Each side of a robot's shoulder is an open pocket that holds a belt drive or cables, and one cover must fit both sides. Take the joint axis as datum, with x pointing away from the motor axis at x = −140 mm. The pocket's flat rim follows a 68 mm radius round the joint and 56 mm round the motor, with a waist 104 mm wide between. M4 threads lie at (61, 0), (0, ±61), (−140, ±50) and (−190, 0). A pulley and belt 41 mm across stand 12 mm out of the rim at the joint, others 11 mm at the motor, and the belt strands run about 20 mm off the centre line. An outside cable anchor needs an M4 screw at (−111, 0). Up to 20 mm of room is free outside. The cover takes knocks indoors; 400 are needed a year.

The anchor's thread and the knocks call for metal, and 400 a year suits a sand pattern better than a die. I cast it in A356 with 3.2 mm walls over a flat core, face the rim, and paint it.

At 16 mm high, the cast ceiling lies 12.8 mm above the rim, only 0.8 mm over the joint's pulley, and a core can shift. So a circle of 46 mm is skimmed there to a 2.7 mm wall, which gives 1.3 mm for certain.

The outline is symmetrical about the line between the axes, so one casting serves both sides. An 11 mm bevel runs round the top. Each screw sits in a 16 mm dimple whose floor is 8 mm above the rim, on a solid pillar, so tightening doesn't bend the shell. The anchor's boss hangs between the belt strands and holds 7.5 mm of thread. The dimples run out over the bevel, where a chamfer mill can't follow, so tumbling breaks those edges.

The part in build123d (millimetres):

```python
"""Shoulder cover."""

import math
from collections import namedtuple
from build123d import *

draft = 1.2
stock = 2
lead_in = 0.5
Thread = namedtuple("Thread", "pitch drill clear sink")
METRIC = {3: Thread(0.5, 2.5, 3.4, 6), 4: Thread(0.7, 3.3, 4.5, 8), 5: Thread(0.8, 4.2, 5.5, 9.5), 6: Thread(1, 5, 6.6, 11),
          8: Thread(1.25, 6.8, 9, 14), 10: Thread(1.5, 8.5, 12, 21), 12: Thread(1.75, 10.2, 13.5, 20), 14: Thread(2, 12, 15.5, 24)}
Tooth = namedtuple("Tooth", "pitch line groove depth width back")
HTD_5M, HTD_3M = Tooth(5, 0.57, 3.2, 2.2, 9, 1.7), Tooth(3, 0.38, 1.9, 1.25, 6, 1.2)
Belt = namedtuple("Belt", "tooth teeth length")
BELTS = {"J1": Belt(HTD_5M, 36, 450), "J2": Belt(HTD_5M, 24, 400), "J3": Belt(HTD_5M, 24, 470),
         "J4": Belt(HTD_3M, 36, 225), "J5": Belt(HTD_3M, 36, 300)}
centres = {joint: (b.length - b.teeth * b.tooth.pitch) / 2 for joint, b in BELTS.items()}
hub_r = 68
lobe_r = 56
shoulder_waist = 52
shoulder_cover_high, cover_wall, cover_bevel, cover_seat, cover_dimple, cover_margin, cover_stock = 16, 3.2, 11, 8, 16, 7, 3
cover_relief_d, cover_relief_wall = 46, 2.7  # skimmed over the input pulley, however the core has shifted
anchor_boss = 11
anchor_thread_deep = 7.5
cover_anchor = (29 - centres["J2"], 0)  # on the shoulder cover's middle line, where its boss stands between the strands of the belt
Z = Vector(0, 0, 1)
UP = (Align.CENTER, Align.CENTER, Align.MIN)
Land = namedtuple("Land", "name way face high fit", defaults=[False])  # fit: its walls get a finish pass
Holes = namedtuple("Holes", "name way mouths d depth kind fine", defaults=[None])  # fine: a thread's pitch, if it isn't the coarse one


def polar(r, angle, centre=(0, 0)):
    return centre[0] + r * math.cos(math.radians(angle)), centre[1] + r * math.sin(math.radians(angle))


def on_z(z, spots):
    return [Vector(x, y, z) for x, y in spots]


def at_z(z):
    return Plane.XY.offset(z)


def outline(circles, inset=0):
    """The face inside a band that runs anticlockwise round circles (x, y, r); a negative r bends it inward."""
    rounds = [(Vector(x, y), r - inset) for x, y, r in circles]
    if len(rounds) == 1:
        return Face(Wire.make_circle(rounds[0][1], Plane(rounds[0][0])))
    leave = [math.atan2((b - a).Y, (b - a).X) - math.acos((ra - rb) / (b - a).length) for (a, ra), (b, rb) in zip(rounds, rounds[1:] + rounds[:1])]
    arcs = []
    for (centre, r), start, end in zip(rounds, leave[-1:] + leave[:-1], leave):
        turn = (end - start) % math.tau if r > 0 else -((start - end) % math.tau)
        arcs.append([centre + Vector(math.cos(start + turn * t), math.sin(start + turn * t)) * r for t in (0, 0.5, 1)])
    return Face(Wire([edge for arc, after in zip(arcs, arcs[1:] + arcs[:1]) for edge in (Edge.make_three_point_arc(*arc), Edge.make_line(arc[2], after[0]))]))


def chamfered(profile):
    """The corners (r, z) of a half section; a third number chamfers that corner."""
    points = []
    for before, corner, after in zip(profile[-1:] + profile[:-1], profile, profile[1:] + profile[:1]):
        here = Vector(corner[:2])
        points += [here + (Vector(other[:2]) - here).normalized() * corner[2] for other in (before, after)] if len(corner) > 2 else [here]
    return [(p.X, p.Y) for p in points]


def half_section(profile):
    return Plane.XZ * Face(Wire.make_polygon(chamfered(profile)))


def thread_of(holes):
    return METRIC[holes.d]._replace(pitch=holes.fine, drill=holes.d - holes.fine) if holes.fine else METRIC[holes.d]


def tap_drill_depth(holes):
    return holes.depth + (3 * thread_of(holes).pitch if holes.kind == "tap" else 0)


def hole_profile(holes):
    r, deep = holes.d / 2, holes.depth
    if holes.kind == "tap":
        core, floor = thread_of(holes).drill / 2, tap_drill_depth(holes)
        return [(0, 0), (0, -floor - core * math.tan(math.radians(20))), (core, -floor), (core, -deep), (r, -deep), (r, 0)]
    if holes.kind == "ream blind":
        return [(0, 0), (0, -deep - 0.6 - r * math.tan(math.radians(20))), (r, -deep - 0.6), (r, 0)]
    if holes.kind == "seat":
        return [(0, 0), (0, -deep), (r, -deep), (r, -lead_in), (r + lead_in, 0)]
    return [(0, 0), (0, -deep), (r, -deep), (r, 0)]


def machine(features):
    """Cuts lands and holes out of the part that is being built."""
    for feature in features:
        if isinstance(feature, Land):
            extrude(feature.face, feature.high, dir=feature.way, mode=Mode.SUBTRACT)
        else:
            cutter = Solid.revolve(half_section(hole_profile(feature)), 360, Axis.Z)
            add([Plane(mouth, z_dir=feature.way).location * cutter for mouth in feature.mouths], mode=Mode.SUBTRACT)


def casting(skin, room, cuts):
    with BuildPart() as piece:
        add(skin)
        add(room, mode=Mode.SUBTRACT)
        machine(cuts)
    return piece.part


CHEEK = [(0, 0, hub_r), (-74, shoulder_waist + 90, -90), (-centres["J2"], 0, lobe_r), (-74, -shoulder_waist - 90, -90)]
CHEEK_SCREWS = [polar(hub_r - cover_margin, a) for a in (-90, 0, 90)] + [polar(lobe_r - cover_margin + 1, a, (-centres["J2"], 0)) for a in (90, 180, 270)]
Cover = namedtuple("Cover", "circles high screws pulley more_cuts bosses", defaults=[(), ()])
SHOULDER_COVER = Cover(CHEEK, shoulder_cover_high, CHEEK_SCREWS, (0, 0), [Holes("anchor screw", Z, on_z(shoulder_cover_high, [cover_anchor]), 4, anchor_thread_deep, "tap")],
                       on_z(shoulder_cover_high - anchor_thread_deep - 4.5, [cover_anchor]))


def dome(cover, wall=0):
    with BuildPart() as body:
        extrude(at_z(-cover_stock) * outline(cover.circles, wall - 0.1), cover_stock + cover.high - wall, taper=2 * draft)
        chamfer(body.faces().sort_by(Axis.Z)[-1].edges(), cover_bevel - 0.5 * wall)
        fillet([edge for edge in body.edges() if edge.bounding_box().size.Z < 0.01 and edge.center().Z > 1], 7 - wall)
    return body.part


def cover_room(cover):
    with BuildPart() as room:
        add(dome(cover, cover_wall))
        with Locations(*on_z(-cover_stock, cover.screws)):
            Cone(5, 6, cover.high + cover_stock, align=UP, mode=Mode.SUBTRACT)
        with Locations(*on_z(cover_seat - cover_wall, cover.screws)):
            Cone(cover_dimple / 2 + 2, cover_dimple / 2 + 3, cover.high, align=UP, mode=Mode.SUBTRACT)
        for foot in cover.bosses:
            with Locations(foot):
                Cone(anchor_boss / 2 - 0.5, anchor_boss / 2 + 0.5, cover.high, align=UP, mode=Mode.SUBTRACT)
    return room.part


def cover_cuts(cover):
    return [Land("rim", -Z, outline(cover.circles, -35), cover_stock),
            Holes("pulley clearance", -Z, on_z(cover.high - cover_relief_wall - stock, [cover.pulley]), cover_relief_d, stock, "recess"),
            Holes("screw dimples", Z, on_z(cover.high, cover.screws), cover_dimple, cover.high - cover_seat, "flat"),
            Holes("screw holes", Z, on_z(cover_seat, cover.screws), METRIC[4].clear, cover_seat, "drill"),
            *cover.more_cuts]


cover = SHOULDER_COVER

result = casting(dome(cover), cover_room(cover), cover_cuts(cover))
```
